Design one spring that makes the hand-posed joints of a toy robot click and hold: two shoulders, the neck and two elbows, so 300,000 a year. Each joint has a notched ring, of 16 mm radius at shoulders and neck and 11.5 mm at the elbows, with V notches 0.7 mm deep and 45-degree flanks. The spring lies along a tangent, with its ends in pockets 34.3 mm long overall and 6.9 mm wide (7.1 at the elbows), whose supports are 29 mm apart. The pockets' backs lie 2.2 mm outside the ring's edge. A shoulder must hold 0.08 N m and an elbow 0.04 N m, yet a child must be able to turn them. The shell that holds the springs is turned over during assembly, and they must not drop out.

A flat beam held at both ends, with a nose in the middle, suits all three joints. Moulded acetal springs back well and wears little against ABS.

The leaf is 34 by 6.6 by 1.6 mm, which gives 48 × 2,600 × 2.25 / 29³ = 11.5 N/mm. The 45-degree nose is long enough to sit in its notch with 0.5 mm of bend, so there is no rattle, and it bends 0.95 mm to pass a crest. That is 11 N, or about 0.27 N m on the 16 mm ring with a friction of 0.21. The nose starts to lift at about 0.14 N m there and at about 0.1 N m at an elbow, so both hold their loads.

The stress at the crest is 11 × 29 / 4 / 2.8 = 28 MPa, well inside what acetal bears.

The nose is bevelled at its sides, so a ring can be slid in past it. Four small beads on the edges make it slightly wider than the 6.9 mm pockets, which nip it in place.

The part in build123d (millimetres):

```python
"""Detent leaf. Its nose clicks into a notched ring, and has a lead-in on each side; origin on the middle of its front."""

import math
from build123d import *

RING_W = 5
LEAF_L, LEAF_W, LEAF_T, LEAF_SPAN, LEAF_NOSE, LEAF_PRELOAD = 34, 6.6, 1.6, 29, 1.3, 0.5  # slips at about 0.27 N m
LEAF_NIP = 0.22  # four beads on its edges keep it in its pockets


def tan(degrees):
    return math.tan(math.radians(degrees))


def paired(spots):
    """The spots and their mirror images across x = 0."""
    return [(side * x, *rest) for x, *rest in spots for side in (1, -1)]


def symmetric(corners):
    """A whole outline from its right half."""
    return [*corners, *((-x, *rest) for x, *rest in reversed(corners) if x)]


def outline(corners, radius=0):
    """A flat outline; a corner's third number is its own radius."""
    area = sum(a[0] * b[1] - a[1] * b[0] for a, b in zip(corners, [*corners[1:], corners[0]]))
    corners = corners if area > 0 else corners[::-1]
    with BuildSketch() as flat:
        Polygon(*(c[:2] for c in corners), align=None)
        for x, y, *own in corners:
            if r := own[0] if own else radius:
                fillet(flat.vertices().sort_by_distance((x, y, 0))[0], r)
    return flat.face()


def post(at, d, z0, z1, draft=0):
    """A round post, d across at z0, widening toward z1 by the draft."""
    plane, high = Plane((*at[:2], z0), z_dir=(0, 0, z1 - z0)), abs(z1 - z0)
    return Solid.make_cone(d / 2, d / 2 + high * tan(draft), high, plane) if draft else Solid.make_cylinder(d / 2, high, plane)


def across(profile, half):
    """A profile in (y, z), drawn across X."""
    return Solid.extrude(outline(profile).moved(Plane.YZ.offset(-half).location), (2 * half, 0, 0))


def sideways(profile, half):
    """A profile in (x, z), drawn across Y."""
    return Solid.extrude(outline(profile).moved(Plane.XZ.offset(-half).location), (0, -2 * half, 0))


nose = LEAF_NOSE + LEAF_PRELOAD
with BuildPart() as leaf:
    Box(LEAF_W, LEAF_L, LEAF_T, align=(Align.CENTER, Align.CENTER, Align.MIN))
    add(across([(-nose, 0), (nose, 0), (0.25, 0.25 - nose), (-0.25, 0.25 - nose)], RING_W / 2) & sideways(symmetric([(RING_W / 2 - 0.2, 0), (RING_W / 2 - 1.1, -nose)]), nose))
    add([post((x, y), 1.2, 0, LEAF_T, -6) for x, y in paired([(LEAF_W / 2 + LEAF_NIP - 0.6, end * (LEAF_L + LEAF_SPAN) / 4) for end in (1, -1)])])

result = leaf.part
```
